Insulation is needed between the winding and the iron in each slot of a 230 V servo motor. There are 12 slots, so 72,000 pieces a year.

The core is 40 mm long. A slot lies between two parallel-sided teeth, 10.5 wide and 30° apart. Measured along the teeth, it runs from 39 to 52.5 mm from the axis with 0.5 mm corners, and opens to the 75 mm bore through a mouth 3 mm wide. Its floor is square to each tooth, so the two halves meet in a shallow bend 54.3 mm from the axis. Moulded end pieces straddle each tooth at both ends of the core and reach 16 mm into the slots, leaving 0.25 mm beside the tooth. The middle 8 mm has no other insulation. Wire is laid through the mouth by a needle, and the rotor passes just inside the bore. The winding is expected to reach about 115 °C.

With 0.25 mm beside the tooth, only a film fits. PET 0.2 mm thick leaves 0.05 mm to slide the end pieces in. It is die-cut flat and folded hot to the slot's outline, so one unbroken sheet covers both teeth and the slot's floor, including the 8 mm that the end pieces don't reach.

The film turns down into the mouth and ends 38 mm from the axis. It guards the edges that the wire passes, yet stays 0.5 mm clear of the bore.

It is 46 mm long and stands 3 mm out of the core at each end, which lengthens the surface path from wire to iron. Along the teeth it is cut back to the core's 40 mm, because the end pieces cross there.

PET is affordable at this number, but 115 °C leaves it little reserve, so winding temperature must be checked on test.

The part in OpenSCAD (millimetres):

```openscad
// Slot liner. Folded to the slot; it stands out at both ends of the stack, except along the teeth, where the bobbins cross.

$fn = 96;

SHEETS = 80;
SHEET_T = 0.5;
STACK_L = SHEETS * SHEET_T;
SLOTS = 12;
STATOR_BORE = 75;
TOOTH_W = 10.5;
SLOT_IN = 39;
SLOT_OUT = 52.5;
SLOT_MOUTH = 3;
SLOT_R = 0.5;
MOUTH_R = 0.3;
TOOTH_MID = (SLOT_IN + SLOT_OUT) / 2;
LINER_T = 0.2;
LINER_L = STACK_L + 6;
LINER_IN = 38;
LINER_NOTCH_W = TOOTH_W + 1.5;

half = 180 / SLOTS;

// A slot about the x axis, between two parallel-sided teeth: its corners from one edge of the mouth round to the other.
function slot_corners() =
    let (
        edge = [(SLOT_IN - SLOT_MOUTH / 2 * sin(half)) / cos(half), SLOT_MOUTH / 2],
        flank = [for (u = [SLOT_IN, SLOT_OUT])
            [u * cos(half) + TOOTH_W / 2 * sin(half), u * sin(half) - TOOTH_W / 2 * cos(half)]],
        side = [edge, flank[0], flank[1]]
    )
    concat(
        [for (p = side) [p[0], -p[1]]],
        [[SLOT_OUT / cos(half), 0]],
        [for (i = [2:-1:0]) side[i]]
    );

// One winding slot, with its mouth running on into the bore.
module slot_outline() {
    mouth_end = STATOR_BORE / 2 - 1.5;
    offset(r = SLOT_R) offset(delta = -SLOT_R)
        offset(r = -MOUTH_R) offset(delta = MOUTH_R)
            polygon(concat(
                [[mouth_end, -SLOT_MOUTH / 2]],
                slot_corners(),
                [[mouth_end, SLOT_MOUTH / 2]]
            ));
}

module section() {
    difference() {
        slot_outline();
        offset(delta = -LINER_T) slot_outline();
        square([2 * LINER_IN, 2 * SLOT_MOUTH], center = true);
    }
}

module liner() {
    linear_extrude(STACK_L, center = true) section();
    linear_extrude(LINER_L, center = true)
        difference() {
            section();
            for (a = [-half, half])
                rotate(a) translate([TOOTH_MID, 0])
                    square([TOOTH_MID, LINER_NOTCH_W], center = true);
        }
}

liner();
```
